- Marks two status lamps and a charging socket as one group on a robot's white control panel, so that a user finds them at a glance.
- It lies on the panel's face on a bead of silicone sealant, under the heads of the three fittings, which clamp it.
- Datum: the middle fitting. The others are 35 mm to its left and right.
- Each fitting has an M22 thread, 14 mm long, with a 4 mm nut behind the 2 mm panel. Heads are 29 mm across on the lamps and 32 mm on the socket, which is the right-hand one.
- Screw heads on the panel, 7.6 mm across, stand at (-33, -29), (-33, 39), (64, -29) and (64, 39). A stop button's 30 mm head is centred 78 mm to the left.
- Outdoors, in rain and sand; 100 a year.

What this plate needs is contrast and a clear outline. I make it from 2 mm 5052-H32 sheet with a black finish, against the white panel. Panel and plate together are 4 mm thick; with the 4 mm nut, 6 mm of the fittings' thread is still free.

It measures 110 x 45 mm with 4 mm corners. That gives every head a border: at least 4 mm at the ends and 6.5 mm above and below. The lower edge stays 2.7 mm clear of the nearest panel screw, so the panel comes off without disturbing the fittings. The stop button keeps 8 mm of white round its head and stays visibly apart.

Three 22.3 mm holes match those in the panel. The fittings' nuts hold the plate, so it has no screws of its own. The sealant behind it keeps rain from creeping between plate and panel to the holes. Laser cutting makes it in one step.

The model, in build123d:

```python
"""Switch plate, drawn where it stands on the robot: x to the right, y forward into the panel, z up.

The middle fitting's axis is at x = 178, z = 68; the plate's back lies on the panel's face at y = -299.
"""

from build123d import *

def grid(xs, ys, centre=(0, 0)):
    return [(centre[0] + x, centre[1] + y) for x in xs for y in ys]


DECK_Y = (-245, 465)
CONSOLE_Y = (-297, DECK_Y[0])
PANEL_Z = 68
RIGHT_FITTINGS = (143, 178, 213)
Y = Vector(0, 1, 0)
CUT = Mode.SUBTRACT


def rect(x0, x1, y0, y1, radius=0):
    with BuildSketch() as s:
        with Locations(((x0 + x1) / 2, (y0 + y1) / 2)):
            Rectangle(abs(x1 - x0), abs(y1 - y0))
        if radius:
            fillet(s.vertices(), radius)
    return s.sketch


def outline(corners, radius=0):
    """A polygon with round corners; a third number gives a corner a radius of its own."""
    if sum(a[0] * b[1] - a[1] * b[0] for a, b in zip(corners, corners[1:] + corners[:1])) < 0:
        corners = corners[::-1]
    with BuildSketch() as s:
        Polygon(*[c[:2] for c in corners], align=None)
        for x, y, *own in corners:
            if r := (own[0] if own else radius):
                fillet(s.vertices().sort_by_distance((x, y, 0))[0], r)
    return s.sketch


def slab_y(sketch, y0, y1, mode=Mode.ADD):
    """The sketch lies in (x, z)."""
    extrude(Plane.XZ.offset(-y0) * sketch, y1 - y0, dir=Y, mode=mode)


def turned(*rows, mode=Mode.ADD):
    """A body round z through the corners (diameter, z), (diameter, z, chamfer) or (diameter, z, "R", radius)."""
    corners, points = [Vector(row[0] / 2, row[1]) for row in rows], []
    for k, (row, p) in enumerate(zip(rows, corners)):
        ends = [p + (q - p).normalized() * row[2] for q in (corners[k - 1], corners[(k + 1) % len(rows)])] if len(row) == 3 else [p]
        points += [(q.X, q.Y, *row[3:]) for q in ends]
    return revolve(Plane.XZ * outline(points), Axis.Z, mode=mode)


def facing(way, points):
    """Mouths of holes, or seats of screws, on a face that looks along `way`."""
    return [Location(Plane(Vector(p), z_dir=way)) for p in points]


def fore(points, y):
    return facing(Y, [(x, y, z) for x, z in points])


def sink(mouths, *rows):
    """Cuts a hole of the steps (diameter, depth) at each mouth."""
    rows = [(0, rows[0][1]), *rows] + ([(0, rows[-1][1])] if rows[-1][0] else [])
    cutter = turned(*[(d, -depth) for d, depth in rows], mode=Mode.PRIVATE)
    with Locations(mouths):
        add(cutter, mode=CUT)


def drilled(mouths, diameter, depth):
    sink(mouths, (diameter, 0), (diameter, depth))


holes = RIGHT_FITTINGS
margin = 20

with BuildPart() as p:
    slab_y(rect(holes[0] - margin, holes[-1] + margin, PANEL_Z - 22.5, PANEL_Z + 22.5, 4), CONSOLE_Y[0] - 4, CONSOLE_Y[0] - 2)
    drilled(fore(grid(holes, (PANEL_Z,)), CONSOLE_Y[0] - 2), 22.3, 2)

result = p.part
```
